- Floor plate of an indoor mobile robot's chassis. Its underside runs 28 mm above the floor, and a 14 kg battery, 103 mm wide, slides in on top.
- Datum: the machine's centre, x across, y to the rear.
- Upright steel plates stand on it. Each has tabs 30 mm long that reach 3.5 mm down:
  - two lengthwise, 4 mm thick, at x ±56, running to y ±330; tabs at y 0 and ±290
  - four crosswise, 4 mm; tabs at (±104, ±188)
  - two lengthwise, 8 mm; tabs at (±147.5, −130)
  - two lengthwise, 6 mm; tabs at (±153, 131.5)
  - one crosswise, 4 mm; tab at (0, −252.5)
- Two M4 screws at (±30, 260.5) hold the battery's stop bar.
- Castors swing about (±200, ±308); a radius of 108 mm round each must stay free. Drive wheels begin at x ±182.
- 20 a year.

The plate has to locate eleven uprights and keep out of the way of six wheels. I laser cut it from 4 mm S235 and weld the uprights into slots, so the plate itself is the welding jig. The slots have 0.2 mm of play, and a 1 mm radius relief in each corner lets a square tab seat. The tabs end 0.5 mm short of the underside, so nothing hangs below it.

The outline is a cross. The middle is 344 × 396 mm, which takes in the outer uprights and stays 10 mm inside the drive wheels. The arms are 132 mm wide and 660 mm long, leaving 8 mm outside each long plate for the weld. The cut-away corners stay about 8 mm outside the castors' circles.

The stop bar's two M4 threads are tapped straight into the plate; 4 mm gives nearly six turns.

The part in CadQuery (millimetres):

```python
"""Pan."""

import cadquery as cq

PLATE_T = 4
TUNNEL_X, WEB_Y, OUTRIGGER_Y, OUTRIGGER_X = 54, 330, 188, 150
TAB_L = 30
TAB_PLAY = 0.2
RELIEF_R = 1
WEB_TABS = (-290, 0, 290)
CASTOR_RIB_T = 6
CASTOR_RIB_FROM = 75
BOGIE_X = 166
BOGIE_T = 8
PIVOT_Y = -130
BOSS_L = 30
BUSH_FLANGE = 3
END_PLAY = 0.5
BATTERY = (103, 500, 168)
BATTERY_STOP, BATTERY_STOP_BOLT_X, BATTERY_PLAY = (90, 20, 12), 30, 0.5
WEB_OUT = TUNNEL_X + PLATE_T
BOSS_X = BOGIE_X + BOGIE_T / 2 - BOSS_L / 2
LUG_X = BOSS_X - BUSH_FLANGE - END_PLAY - BOGIE_T
BULKHEAD_Y = -BATTERY[1] / 2 - BATTERY_PLAY


def four(w, l, at=(0, 0)):
    return [(at[0] + sx * w / 2, at[1] + sy * l / 2) for sx in (1, -1) for sy in (1, -1)]


def quarters(*points):
    return [p for x, y in points for p in four(2 * x, 2 * y)]


def pair(x, y):
    return [(x, y), (-x, y)]


BATTERY_STOP_Y = (BATTERY[1] + BATTERY_STOP[1]) / 2 + BATTERY_PLAY
OUTRIGGER_TAB, LUG_TAB = ((WEB_OUT + OUTRIGGER_X) / 2, OUTRIGGER_Y), (LUG_X + BOGIE_T / 2, PIVOT_Y)
RIB_TAB = (OUTRIGGER_X + CASTOR_RIB_T / 2, (CASTOR_RIB_FROM + OUTRIGGER_Y) / 2)


def make_pan():
    x, y, tunnel = OUTRIGGER_X + 22, OUTRIGGER_Y + 10, WEB_OUT + 8
    pan = (
        cq.Workplane("XY")
        .rect(2 * tunnel, 2 * WEB_Y)
        .extrude(PLATE_T)
        .union(cq.Workplane("XY").rect(2 * x, 2 * y).extrude(PLATE_T))
    )
    pan = pan.edges("|Z").filter(lambda e: abs(e.Center().y) < WEB_Y - 1).fillet(10)
    pan = pan.edges("|Z and (<Y or >Y)").fillet(3)

    # relieved slots for tabs (points, w, l)
    slots = [
        ([p for tab_y in WEB_TABS for p in pair(TUNNEL_X + PLATE_T / 2, tab_y)], PLATE_T, TAB_L),
        (pair(*LUG_TAB), BOGIE_T, TAB_L),
        (pair(*RIB_TAB), CASTOR_RIB_T, TAB_L),
        (quarters(OUTRIGGER_TAB) + [(0, BULKHEAD_Y - PLATE_T / 2)], TAB_L, PLATE_T),
    ]
    for centres, w, l in slots:
        corners = [p for centre in centres for p in four(w, l, centre)]
        pan = pan.cut(cq.Workplane("XY").pushPoints(centres).rect(w + TAB_PLAY, l + TAB_PLAY).extrude(PLATE_T))
        pan = pan.cut(cq.Workplane("XY").pushPoints(corners).circle(RELIEF_R).extrude(PLATE_T))

    # tapped M4 right through
    return (
        pan.faces(">Z")
        .workplane(origin=(0, 0, 0))
        .pushPoints(pair(BATTERY_STOP_BOLT_X, BATTERY_STOP_Y))
        .hole(4)
    )


result = make_pan()
```
